- Outer skin over the battery case on a robot's back. It spreads the blow of a backward fall and hides the case.
- Datum: middle of the case's flat back wall, 120 wide and 100 high.
- Among the wall's openings are two windows, 15.5 to 45 above the datum and 14 to 46 to either side of it. The battery strap, 1 thick, lies on the wall 38.5 to 46.5 below the datum, from 34.5 out to the robot's right end of the case.
- It is carried by a foam pad on that wall: 77 wide, 30 high, 8 thick. Nothing else touches it.
- When the foam gives, no edge may dig into the case at once.
- The legs swing below and the computer stands above, so it should stay within the wall's outline.
- Indoor carpet, many falls in a game.
- Five a year; no moulds can be made.

The cover needs to be tough and slightly springy, so I use 1 mm ABS sheet, cut flat and curved over a simple form. It is curved in one direction only, which needs no mould.

A 30 mm flat matches the pad's height and gives the glue its full area. Above and below, the sheet curves toward the case at 60 mm radius through 22 degrees and ends in a 2 mm straight. That makes it about 79 mm high and 116 mm wide, inside the wall's outline on all sides.

The curve brings each edge in by 60 x (1 − cos 22°) + 2 x sin 22° = 5.1 mm. With 8 mm of foam, 2.9 mm is left before the edges reach the case, and 1.9 mm where the lower one lies over the battery strap. Pushed squarely, the pad therefore gives first. But a robot that tips over its heels meets the carpet with the cover's lower curve, below the pad. The cover then tilts about the pad's middle, and the lower edge lands and shares the load when the pad's lower border has given only about 2.9 x 15 / 39 = 1.1 mm, or 0.7 mm at the strap. That is nearly at once, so the cover as drawn misses this need. Both ends must turn away from the case: in place of the 2 mm straight, a bend back at 5 mm inside radius through 35 degrees. Then a round lands and not an edge, 3.2 mm is left before it does (2.2 mm at the strap), and the cover is about 82 mm high, still inside the wall's outline. The upper edge lands only if the robot rolls on, and then bears beside the windows, on 52 of its 116 mm. The rounded back also lets the robot rock as it gets up.

The part in build123d (millimetres):

```python
"""Case cover. x runs up from the middle of the flat's outer face, 9 mm behind the brief's datum; z points to the case."""

import math
from build123d import *

SHELL = 1


def polar(r, angle, centre=(0, 0)):
    return (centre[0] + r * math.cos(math.radians(angle)), centre[1] + r * math.sin(math.radians(angle)))


CASE_PAD, CASE_COVER, CASE_COVER_HALF = 30, (60, 22, 2), 58       # height of the pad; inside radius, angle and flat of the cover's two bends


def bent(base, before, after, thickness):
    """The section of a sheet that lies on z = 0 about x = 0 and folds up at both ends: (inside radius, angle, flat) for each bend."""
    with BuildSketch(Plane.XZ) as shape:
        Rectangle(base, thickness, align=(Align.CENTER, Align.MIN))
        for way, bends in ((-1, before), (1, after)):
            inside, heading = (base / 2, thickness), 0
            for r, angle, flat in bends:
                centre = polar(r, heading + 90, inside)
                arcs = [[polar(q, heading - 90 + f * angle, centre) for f in (0, 0.5, 1)] for q in (r, r + thickness)]
                heading += angle
                ends = [polar(flat, heading, arc[2]) for arc in arcs]
                inside = ends[0]
                a, b, ends = ([(way * u, v) for u, v in points] for points in (*arcs, ends))
                with BuildLine():
                    ThreePointArc(*a)
                    Polyline(a[2], *ends, b[2])
                    ThreePointArc(*b)
                    Line(b[0], a[0])
                make_face()
    return shape.sketch


with BuildPart() as cover:
    extrude(bent(CASE_PAD, [CASE_COVER], [CASE_COVER], SHELL), CASE_COVER_HALF, dir=(0, 1, 0), both=True)

result = cover.part
```
